Please design the underside of a 42 g rolling toy jet; it carries drive and nose leg. Datum: x from the mast, nose negative; y from the centre plane, left negative; z from the floor.

- Upper shell: joint line at z 19.7 at x -48.5, rising 0.16 per mm to x -16.9; then z 33.3 to x 22.3; then 26.6. Its ribbed sockets take 2.2 mm, 3.2 deep, at (-40, 0), (-11.2, ±9.8), (27, ±8). A cross of ribs in it, 0.1 mm above the gear case, holds the case down.
- Gear case: y -6.9 to 2.4, axle at x 10, z 10, foot 8 mm below it. Axle bosses 4.6 mm. Motor sleeve 8.3 mm, axis x -5, z 26.7; the 6 mm can ends at y 14.2. The motor's leads are wound round a 3.8 mm bollard on the case, at x 3, z 27, which ends at y 9.
- Rear wheels: 20 x 3, outer faces y ±15.5.
- Nose leg: shank 7.6 x 6.4, x -25.2, top z 19.5. Crush ribs near its top, 6.8 across its width, grip in the shell.
- Intake film: 7.4 wide, y ±17.5, on flats raked 19 degrees.

Clear the floor by 1 mm. Hand pushes reach 50 N. 100,000 a year.

The shell must locate everything that rolls, and close against the upper shell by hand. I mould it in ABS with 1.4 mm walls, drawn downward, so pegs, ribs and bay all lie along the draw.

- **Joint:** five 2.2 mm pegs stand 3 mm above the joint line. Both steps of that line are drawn back 0.2 mm, so the level faces meet first.
- **Drive:** two 1 mm ribs with 4.8 mm half-round beds take the axle bosses, and a third takes the motor sleeve. A rib 0.1 mm behind the can keeps it in.
- **Keel:** it lies about 2 mm above the floor. The case's foot is as low, so it needs a window, 14.4 x 9.5 mm.
- **Wheels:** slots of 20.6 x 4.8 mm leave 0.9 mm at each side.
- **Nose leg:** a bay of 7.8 x 6.6 mm at its roof widens by 0.6 degrees a side toward the mouth. Being oblong, it takes the leg only in line.

CAD program (CadQuery, mm):

```python
"""Lower shell."""

import math
import cadquery as cq

WALL = 1.4  # shells
DRAFT = 1
RIB_DRAFT = 0.6
RIB = 1.0  # at its tip
LEAD_IN = 0.3
PAST = 1  # a lofted half runs this far past its seam, and is trimmed
FAR = 70
NOSE_X, NOSE_Z, SEAM_RISE = -48.5, 19.7, 0.16
STEP_X, SEAM_Z = -16.9, 33.3
DROP_X, TAIL_Z = 22.3, 26.6
STEP_LEAN, STEP_GAP = 0.4, 0.2  # both steps stand clear, so that the shells close on their level faces
BELLY = [(NOSE_X, 0.7, 19.1, 2), (-48, 1.7, 18.2, 2), (-46.5, 3.6, 16.6, 2), (-44, 5.8, 14.8, 2), (-40, 8.2, 12.8, 2.1),
         (-34, 10.5, 10.9, 2.3), (-27, 12.2, 9.5, 2.5), (-20, 13.4, 8.2, 2.7), (-14, 14.4, 6.8, 2.8), (-9, 15.3, 6.5, 2.9), (-4, 16.2, 6.5, 2.9)]
POD_HALF = 22.1
HULL = [(-25, 9, 1, 1), (-13, 6.5, 1, 1), (-7, 5.1, 1.4, 1.5), (0, 3.3, 4.2, 4.5), (8, 2.1, 9, 8), (14, 2.7, 11.5, 12),
        (20, 5.6, 13, 15), (28, 12.3, 14.5, 14), (35, 19.2, 16, 7.5), (40.5, 24.6, 16, 2.4)]
INTAKE_X = -19.5
INTAKE_RAKE = 19
TUNNEL = [(15.4, 0), (15.2, 7), (14.5, 14), (13.2, 18.3)]  # inner wall of a pod: y, z
TUNNEL_END = -9.5
DECK_Z = 35.8
DECK_EDGE = 0.5
FAIRING_Y = 20.5
FAIRING = [(-17.4, 0.7, 1.2, 0.6), (-16, 1.8, 3.2, 1.4), (-14, 2.8, 5.6, 2), (-11, 3.6, 7.7, 2.3), (-7, 4.1, 8.9, 2.4), (-2, 4.3, 9.3, 2.2),
           (8, 3.6, 8.5, 1.8), (15, 2.3, 6, 1.2), (19, 1, 3, 0.8)]
NACELLE_Y = 8
NACELLE = [(12, 9.6), (22, 10.2), (30, 9.2), (35, 7.4), (38.5, 5.6)]
NOZZLE_X, NOZZLE_R, NOZZLE_DEPTH = 44.4, 4.2, 3
NOSE_WHEEL_X = -25.2
LEG_HALF = 3.2
LEG_TOP = 19.5
SHANK_L = 7.6
BAY_GAP = 0.1
AXLE_X, WHEEL_D, WHEEL_W, TRACK_HALF = 10, 20, 3, 15.5
WHEEL_GAP = 0.6
WHEEL_SIDE_GAP = 0.9
AXLE_Z = WHEEL_D / 2
SHELL_PEGS = [(-40, 0), (-11.2, -9.8), (-11.2, 9.8), (27, -NACELLE_Y), (27, NACELLE_Y)]
PEG_D = 2.2
PEG_LENGTH = 3
POST_D = 2.9
MODULE = 0.4  # at module 0.3 the pinions' walls are too thin to fill
PINION_TEETH, IDLER_TEETH, AXLE_TEETH = 8, 28, 32
TRAIN_ANGLE = 132  # the shafts lie on one line that rises forward from the axle
AXLE_RISE = 0.05  # the toy's weight moves the axle toward the second idler; the last mesh is wider by this
CASE_FLOOR = -1.2
CASE_TOP = 5.7
BEARING_D = 4.4
CAN_STOP = 1.1
BOLLARD_AT = (-7, 17)
BOLLARD_D = 3.8
SADDLE_GAP = 0.1
SUMP_X, SUMP_LENGTH = 9.8, 14.4  # window in the keel for the round foot of the case
MOTOR_D = 6
MOTOR_L = 12
KINK_Z = NOSE_Z + (INTAKE_X - NOSE_X) * SEAM_RISE
LAST_MESH, MESH = MODULE * (PINION_TEETH + AXLE_TEETH) / 2 + AXLE_RISE, MODULE * (PINION_TEETH + IDLER_TEETH) / 2
MOTOR_AT = [(LAST_MESH + 2 * MESH) * f(math.radians(TRAIN_ANGLE)) for f in (math.cos, math.sin)]
CASE_BACK, LID_FACE, MOTOR_FACE = CASE_FLOOR - 1.2, CASE_TOP + 1.2, CASE_FLOOR - 1
CASE_Y = -(CASE_BACK + LID_FACE) / 2
SLEEVE_D = MOTOR_D + 2.6


def tan(degrees):
    return math.tan(math.radians(degrees))


def nose_seam(x):
    return NOSE_Z + (x - NOSE_X) * SEAM_RISE


def seam(x):
    return nose_seam(x) if x < STEP_X else SEAM_Z if x < DROP_X else TAIL_Z


def even(rows, count):
    """Rows at even steps, on curves that pass through the given ones and never overshoot them."""
    steps = [math.hypot(b[0] - a[0], max(abs(b[1] - a[1]), abs(b[2] - a[2]))) for a, b in zip(rows, rows[1:])]
    rates = [[(v - u) / h for u, v in zip(a, b)] for a, b, h in zip(rows, rows[1:], steps)]
    slopes = [rates[0], *([2 * p * q / (p + q) if p * q > 0 else 0 for p, q in zip(a, b)] for a, b in zip(rates, rates[1:])), rates[-1]]
    out = []
    for i in range(count):
        s, k = i * sum(steps) / (count - 1), 0
        while k < len(steps) - 1 and s > steps[k]:
            s, k = s - steps[k], k + 1
        t, h = s / steps[k], steps[k]
        out.append([(1 + 2 * t) * (1 - t) ** 2 * a + t * (1 - t) ** 2 * h * p + t * t * (3 - 2 * t) * b + t * t * (t - 1) * h * q
                    for a, b, p, q in zip(rows[k], rows[k + 1], slopes[k], slopes[k + 1])])
    return out


def inset(fine, x, column, wall, way):
    """The line that lies one wall inside a column of the rows, at x."""
    return way * min(way * r[column] - math.sqrt(wall ** 2 - (r[0] - x) ** 2) for r in fine if abs(r[0] - x) < wall)


def arch(x, half, crown, n, base):
    """A half section across X, 2 x half wide at base and closed at crown, with draft."""
    way, high = math.copysign(1, crown - base), abs(crown - base) + PAST
    lean = min(tan(1.5 * DRAFT) * high, half / 4)
    wide = half / (1 - (PAST / high) ** n) ** (1 / n) + lean * PAST / high
    turns = [k * math.pi / 400 for k in range(401)]
    rise = [math.sin(t) ** (2 / n) if 0 < k < 400 else 0 for k, t in enumerate(turns)]
    fine = [cq.Vector(x, (wide - lean * r) * math.copysign(abs(math.cos(t)) ** (2 / n), math.cos(t)), base + way * (high * r - PAST))
            for t, r in zip(turns, rise)]
    run = [0]
    for a, b in zip(fine, fine[1:]):
        run.append(run[-1] + (b - a).Length)
    points = [fine[0]]
    for k in range(1, 12):
        s = run[-1] * k / 12
        i = sum(r <= s for r in run) - 1
        points.append(fine[i] + (fine[i + 1] - fine[i]) * ((s - run[i]) / (run[i + 1] - run[i])))
    points.append(fine[-1])
    ways = [cq.Vector(0, -lean, turn * way * high).normalized() * (run[-1] / 12) for turn in (1, -1)]
    curve = cq.Edge.makeSpline(points, tangents=ways, parameters=list(range(13)), scale=False)
    return cq.Wire.assembleEdges([curve, cq.Edge.makeLine(points[-1], points[0])])


def half_body(rows, base, count, wall=0):
    """A smooth half body that stands on, or hangs from, the line base(x); with a wall, the room inside it."""
    if wall:
        fine, way = even(rows, 600), math.copysign(1, rows[0][2] - base(rows[0][0]))
        inner = [(r[0], inset(fine, r[0], 1, wall, 1), inset(fine, r[0], 2, wall, way), r[3]) for r in fine[::4] if rows[0][0] + wall < r[0] < rows[-1][0] - wall]
        rows = [r for r in inner if r[1] > 0.7 and way * (r[2] - base(r[0])) > 0.6]
        rows = rows[:-3:5] + rows[-1:]
    return cq.Workplane(obj=cq.Solid.makeLoft([arch(*r, base(r[0])) for r in even(rows, count)]))


def bilge(start, corner, end):
    """A quarter of an ellipse, tangent to both legs of the corner."""
    edge = cq.Edge.makeBezier([start, corner, end])
    edge._geomAdaptor().Bezier().SetWeight(2, math.sqrt(0.5))
    return edge


def trough(x, keel, wide, high, wall):
    """A section of the hull: drafted sides, elliptic bilges and a flat keel."""
    side = lambda z: POD_HALF - wall - (SEAM_Z - z) * tan(RIB_DRAFT)
    outline = [(side(DECK_Z), DECK_Z), (side(keel + high), keel + high), (side(keel), keel), (side(keel) - wide, keel)]
    top, chine, corner, foot = [cq.Vector(x, y, z) for y, z in outline]
    top_2, chine_2, corner_2, foot_2 = [cq.Vector(x, -y, z) for y, z in outline]
    return cq.Wire.assembleEdges([
        cq.Edge.makeLine(top, chine),
        bilge(chine, corner, foot),
        cq.Edge.makeLine(foot, foot_2),
        bilge(foot_2, corner_2, chine_2),
        cq.Edge.makeLine(chine_2, top_2),
        cq.Edge.makeLine(top_2, top),
    ])


def side_prism(points, half=FAR):
    """An outline in x and z, drawn across the aircraft."""
    return cq.Workplane("XZ").polyline(points).close().extrude(half, both=True)


def front_prism(points, start=-FAR, end=FAR):
    """Half an outline in y and z, mirrored and drawn along the aircraft."""
    outline = [*points, *[(-y, z) for y, z in points[::-1]]]
    return cq.Workplane("YZ", origin=(start, 0, 0)).polyline(outline).close().extrude(end - start)


def drafted(length, width, z0, z1, at=(0, 0), draft=DRAFT):
    """A block with these sizes at z0 that narrows toward z1; a negative draft widens it."""
    less = abs(z1 - z0) * tan(draft)
    return (
        cq.Workplane("XY", origin=(*at, z0))
        .rect(length, width)
        .workplane(offset=z1 - z0)
        .rect(length - 2 * less, width - 2 * less)
        .loft(ruled=True)
    )


def turned(profile, at=(0, 0)):
    """A solid of revolution about an upright axis, from its points (radius, z)."""
    return (
        cq.Workplane("XZ", origin=(*at, 0))
        .polyline([(0, profile[0][1]), *profile, (0, profile[-1][1])])
        .close()
        .revolve(360, (0, 0), (0, 1))
    )


def post(d, z0, z1, at=(0, 0), draft=DRAFT):
    """A round post of diameter d at its tip z0, which thickens toward its root z1."""
    return turned([(d / 2, z0), (d / 2 + abs(z1 - z0) * tan(draft), z1)], at)


def peg(d, root, tip, at=(0, 0)):
    """A straight peg with a lead-in."""
    lead = min(LEAD_IN, d / 8)
    return turned([(d / 2, root), (d / 2, tip - math.copysign(lead, tip - root)), (d / 2 - lead, tip)], at)


def pair(right):
    return right.mirror("XZ", (0, 0, 0), union=True)


def under_seam(gap=0):
    """All that lies below the seam between the shells; with a gap, both steps are drawn in by it."""
    front, rear = STEP_X + gap, DROP_X - gap
    return side_prism([(-FAR, -FAR), (FAR, -FAR), (FAR, TAIL_Z), (rear + STEP_LEAN, TAIL_Z), (rear, SEAM_Z),
                       (front + STEP_LEAN, SEAM_Z), (front, nose_seam(front)), (-FAR, nose_seam(-FAR))])


def nacelle(wall=0):
    """The right engine, with its nozzle; with a wall, the room inside it."""
    rows = [(x, r - 1.1 * wall) for x, r in NACELLE]
    tail = [(NOZZLE_X - NOZZLE_DEPTH - wall, NOZZLE_R + 0.5 - wall)] if wall else [(rows[-1][0] + 0.4, NOZZLE_R + 1), (NOZZLE_X, NOZZLE_R)]
    return (
        cq.Workplane("XZ", origin=(0, NACELLE_Y, TAIL_Z))
        .spline(rows)
        .polyline([*tail, (tail[-1][0], 0), (rows[0][0], 0)], includeCurrent=True)
        .close()
        .revolve(360, (0, 0), (1, 0))
    )


def jet_pipe(wall=0):
    """The hollow in the end of the right nozzle."""
    r = NOZZLE_R - 1.1 + wall
    return (
        turned([(r - 0.5, NOZZLE_X - NOZZLE_DEPTH - wall), (r, NOZZLE_X - NOZZLE_DEPTH + 0.2), (r, NOZZLE_X + 1)])
        .rotate((0, 0, 0), (0, 1, 0), 90)
        .translate((0, NACELLE_Y, TAIL_Z))
    )


def fairing(wall=0):
    """The lower half of the right wing-root fairing."""
    rows = [(x, half, SEAM_Z - depth, 2) for x, half, depth, height in FAIRING]
    return half_body(rows, lambda x: SEAM_Z, 16, wall).translate((0, FAIRING_Y, 0))


def hull(wall=0):
    """Pods and after body, less the tunnel between the pods that the belly lies in."""
    fine = even(HULL, 600)
    rows = even(HULL, 22)
    if wall:
        rows = [(x, inset(fine, x, 1, wall, -1), max(wide - wall, 0.4), max(high - wall, 0.4)) for x, _, wide, high in even(HULL[:-1] + [even(HULL, 60)[-4]], 22)]
    face_at = lambda z: INTAKE_X + (KINK_Z - z) * tan(INTAKE_RAKE) + 1.05 * wall
    pods = cq.Workplane(obj=cq.Solid.makeLoft([trough(*r, wall) for r in rows]))
    pods = pods.cut(side_prism([(-FAR, 0), (face_at(0), 0), (face_at(FAR), FAR), (-FAR, FAR)]))
    if not wall:
        pods = pods.faces("%PLANE").faces("<X").edges().filter(lambda e: e.Center().z < DECK_Z - 1).fillet(DECK_EDGE)
    end = TUNNEL_END + wall
    tunnel = front_prism([(y + wall, z + wall) for y, z in TUNNEL], end=end)
    return pods.cut(tunnel.cut(side_prism([(end, 0), (FAR, 0), (FAR, FAR), (end - FAR * tan(3), FAR)])))


def leg_bay(wall=0):
    """The pocket that the nose leg is pressed into; with a wall, its tower inside the shell."""
    return drafted(SHANK_L + 2 * (BAY_GAP + wall), 2 * (LEG_HALF + BAY_GAP + wall), LEG_TOP + wall, 0, (NOSE_WHEEL_X, 0), draft=-RIB_DRAFT)


def after_nacelle(wall=0):
    x = NACELLE[2][0] - 2 - wall
    return nacelle(wall).cut(side_prism([(-FAR, -FAR), (x, -FAR), (x, FAR), (-FAR, FAR)]))


def lower_body(wall=0):
    """Hull, belly, fairings and engines; with a wall, the room inside them."""
    engine = after_nacelle(wall)
    return (
        hull(wall)
        .union(half_body(BELLY, nose_seam, 22, wall))
        .union(pair(fairing(wall)))
        .union(engine)
        .union(engine.mirror("XZ", (0, 0, 0)))
    )


def saddle(d, at, y, horn, tail=0):
    """An upright rib with a half-round bed for a boss of the gear case; it may run on rearward by tail."""
    x, z = AXLE_X + at[0], AXLE_Z + at[1]
    r = d / 2 + SADDLE_GAP
    bed = (
        cq.Workplane("XZ", origin=(x, y, z))
        .moveTo(-r, 0)
        .threePointArc((0, -r), (r, 0))
        .lineTo(r + 0.6, 5)
        .lineTo(-r - 0.6, 5)
        .close()
        .extrude(2, both=True)
    )
    return drafted(2 * r + 2.4 + tail, RIB, z + horn, 0, (x + tail / 2, y), draft=-RIB_DRAFT).cut(bed)


def make_lower_shell():
    room = lower_body(WALL).cut(leg_bay(WALL))
    for x, y in SHELL_PEGS:
        room = room.cut(post(POST_D, seam(x) + 2, 0, (x, y), RIB_DRAFT))
    for y in (-LID_FACE - RIB / 2 - 2 * SADDLE_GAP, -CASE_BACK + RIB / 2 + 2 * SADDLE_GAP):
        room = room.cut(saddle(BEARING_D + 0.2, (0, 0), y, 1.5))
    # the sleeve's saddle runs on past the bollard's end, and keeps the leads' turns on it
    room = room.cut(saddle(SLEEVE_D, MOTOR_AT, SHELL_PEGS[2][1], 0.5, BOLLARD_AT[0] - MOTOR_AT[0] - BOLLARD_D / 2 - 1))
    # this rib keeps the can in its sleeve by the rim alone, and stays under the leads however the can is turned
    behind_motor = (AXLE_X + MOTOR_AT[0] - MOTOR_D / 4, MOTOR_L - MOTOR_FACE + SADDLE_GAP + RIB / 2)
    room = room.cut(drafted(1.5 * MOTOR_D, RIB, AXLE_Z + MOTOR_AT[1] - MOTOR_D / 2 + CAN_STOP, 0, behind_motor, draft=-RIB_DRAFT))

    wheel_well = (
        cq.Workplane("XY", origin=(AXLE_X + WHEEL_GAP, TRACK_HALF - WHEEL_W / 2, 0))
        .box(WHEEL_D + WHEEL_GAP, WHEEL_W + 2 * WHEEL_SIDE_GAP, AXLE_Z + 2, centered=(True, True, False))
        .edges("|Z")
        .fillet(0.8)
    )
    sump = (
        cq.Workplane("XY", origin=(SUMP_X, CASE_Y, 0))
        .box(SUMP_LENGTH, LID_FACE - CASE_BACK + 2 * SADDLE_GAP, AXLE_Z - 3, centered=(True, True, False))
    )
    shell = (
        lower_body()
        .intersect(under_seam(STEP_GAP))
        .cut(room)
        .cut(pair(jet_pipe()))
        .cut(leg_bay())
        .cut(pair(wheel_well))
        .cut(sump)
    )
    for x, y in SHELL_PEGS:
        shell = shell.union(peg(PEG_D, seam(x) - 1, seam(x) + PEG_LENGTH, (x, y)))
    return shell


result = make_lower_shell()
```
